Two straps hold a carrier on a pipe, and one hand lever tightens both. This part is the lever's body, between its pivot and its handle.

Datum: the pivot axis, lever upright; x along the axis, z up.

- It turns between two lugs, from 36 to 58 mm either side of the middle. Their tops lie 9.5 mm above the axis and their outer faces 9.5 mm outboard, with R10 corners between. These are its stops, 90° apart.
- Between and below the lugs' tops, the face of the plate that carries them lies 13 mm inboard of the axis.
- Pivots: two studs, shoulder 12.65 × 31.75 mm, thread 3/8-16 UNC, ending flush with the lugs at x = ±58.
- Strap bolts: 3/8-16 UNC, straps centred at x = ±71. Each strap, as a 4 mm double ply, passes inboard of a 12.7 mm guide 29 mm below the axis and 1 mm inboard.
- The 90° swing must take up at least 8 mm of strap, and lock with the pull 2 to 7 mm inboard of the axis.
- Handle bolt: 1/2-13 UNC, on top.
- Up to 1,650 N a strap, outdoors.
- 100 a year.

The strap bolts' height sets both take-up and locking. At 28 mm above the axis, the swing takes up 9.3 mm of strap, and the pull locks 4.6 mm inboard.

The arm is a tee, milled from 6061-T6 and anodised. A 71 mm stem fits between the lugs with 0.5 mm each side, and a 116 mm crossbar reaches over them to the straps. The crossbar is 28 mm deep at its thinnest, which keeps its bending near 1,650 × 35.5 / (19 × 28² / 6) = 24 MPa.

Its underside lies 9.5 mm above the axis and meets the lugs at both stops. A flat underside would clear them by 0.2 mm at most as it turns, so an R10 hollow about the axis gives up to 0.7 mm over each lug. The flats beside the hollow are the stops.

Each stud's shoulder sits 9.25 mm deep in a 12.7 mm seat, which supports it against tilting. The stem's lower corners have R8 rounds, which reach 10.1 mm from the axis and so turn clear of the plate's face at 13 mm. Square corners would reach 13.4 mm and strike it.

The model, in OpenSCAD:

```openscad
// Swing arm.

$fn = 96;

INCH = 25.4;
UNC_3_8 = [INCH * 3 / 8, INCH / 16, 8];
UNC_1_2 = [INCH / 2, INCH / 13, 10.8];
STRAP_BOLT = [INCH / 2, INCH * 5 / 4, UNC_3_8, 16, 19, 8, INCH / 4];
ARM_LUGS = [[-58, -36], [36, 58]];
ARM_T = 19;
ARM_TOP = 38;
ARM_STRAP_Z = 28;
ARM_HEEL_R = 8;
ARM_PLAY = 0.5;
ARM_END = ARM_LUGS[1][1];
STEM_END = ARM_LUGS[1][0] - ARM_PLAY;
STUD_SEAT = ARM_END - STRAP_BOLT[1];
ARM_HOLLOW_R = ARM_T / 2 + ARM_PLAY;
TAP_DEPTH = 19;
HANDLE_TAP_DEPTH = 23;
DRILL_EXTRA = 4;
eps = 0.01;

// A blind hole down from z = 0, with its drill point.
module drilled(d, depth) {
    rotate_extrude()
        polygon([
            [0, eps],
            [0, -depth - d / 2 / tan(59)],
            [d / 2, -depth],
            [d / 2, eps]
        ]);
}

// A tapped hole down from z = 0, with its tapping drill going deeper.
module tapped(thread, depth) {
    drilled(thread[2], depth + DRILL_EXTRA);
    translate([0, 0, -depth])
        cylinder(d = thread[0], h = depth + eps);
}

// The crossbar's underside meets the lugs' tops when locked and their outer faces when open
module stem() {
    rotate([90, 0, 90])
        linear_extrude(height = 2 * STEM_END, center = true)
            hull() {
                for (side = [-1, 1])
                    translate([side * (ARM_T / 2 - ARM_HEEL_R), ARM_HEEL_R - ARM_T / 2])
                        circle(r = ARM_HEEL_R);
                translate([-ARM_T / 2, 0])
                    square([ARM_T, ARM_T / 2 + eps]);
            }
}

module crossbar() {
    translate([-ARM_END, -ARM_T / 2, ARM_T / 2])
        cube([2 * ARM_END, ARM_T, ARM_TOP - ARM_T / 2]);
}

difference() {
    union() {
        stem();
        crossbar();
    }

    rotate([0, 90, 0])
        cylinder(d = UNC_3_8[2], h = 2 * (STEM_END + eps), center = true);

    for (side = [-1, 1]) {
        way = 90 * side;
        rotate([0, way, 0]) {
            // hollow, so that the crossbar turns clear of the lug between its stops
            translate([0, 0, STEM_END])
                cylinder(r = ARM_HOLLOW_R, h = ARM_END);
            // stud
            translate([0, 0, STUD_SEAT])
                cylinder(d = STRAP_BOLT[0], h = STEM_END);
            // stud tap
            translate([0, 0, STUD_SEAT - TAP_DEPTH])
                cylinder(d = UNC_3_8[0], h = TAP_DEPTH + eps);
        }
        translate([side * ARM_END, 0, ARM_STRAP_Z])
            rotate([0, way, 0])
                tapped(UNC_3_8, TAP_DEPTH);
    }

    translate([0, 0, ARM_TOP])
        tapped(UNC_1_2, HANDLE_TAP_DEPTH);
}
```
